The fixed axle of a robot's hub motor lies in an open slot at the foot of an aluminium fork leg, and this part holds it in from below and keeps it from turning. From the axle's axis, the axle has a flat 7 mm below, about 9.6 mm wide and 15.2 mm long between two shoulders, in line with the leg; the leg is 60 mm wide and 15 mm thick and ends 6.5 mm below, with M6 threads 18 mm to each side; and nothing may hang lower than 35 mm, so that sills pass under. The motor tries to turn the axle with up to 16 N m, wheels are changed in service, and four in each robot make 200 a year.

The job is a short beam pressed on a flat, so a piece of bright 15 mm square bar, 60 mm long with two 6.6 mm holes, is enough. It matches the leg's section and lies between the flat's shoulders with 0.2 mm to spare, so the axle can't slide out endways either, and only sawing and drilling are left.

- **Clamping:** the flat lies 0.5 mm lower than the leg's end, so the bar touches the axle and not the leg, and all the screws' force goes into the axle.
- **Torque:** 16 N m on the flat's half width of 4.8 mm tries to lift the bar with 3.3 kN. Two M6 screws at 6 kN each hold 12 kN.
- **Bending:** 12 kN in the middle of 36 mm gives 108 N m, and 192 MPa in a 15 mm square. That and the flat's hard edges call for steel; C45 takes both, where aluminium would be dented.

It reaches 22 mm below the axis, well inside the limit. Blackening is enough indoors.

The model, in build123d:

```python
"""Axle cap. z = 0 is its underside, 22 mm below the axle's axis; x runs along the leg's width."""

from build123d import *

UP = (0, 0, 1)
SIDES = (-1, 1)
CLEAR = {3: 3.4, 4: 4.5, 5: 5.5, 6: 6.6, 8: 9}  # ISO 273 clearance holes
FORK_W = 60
LEG_T = 15
CAP_T = 15
CAP_BOLTS = 18
ON_FOOT = (Align.CENTER, Align.CENTER, Align.MIN)


def at(x, y, z, way=UP):
    """A place whose z axis points this way: out of a hole, or toward a screw's head."""
    return Plane((x, y, z), z_dir=way).location


def rod(d, low, high, mode=Mode.ADD):
    with Locations((0, 0, low)):
        Cylinder(d / 2, high - low, align=ON_FOOT, mode=mode)


def drill(places, d, depth):
    with Locations(*places):
        rod(d, -depth, 0, Mode.SUBTRACT)


with BuildPart() as cap:
    Box(FORK_W, LEG_T, CAP_T, align=ON_FOOT)
    drill([at(side * CAP_BOLTS, 0, CAP_T) for side in SIDES], CLEAR[6], CAP_T)

result = cap.part
```
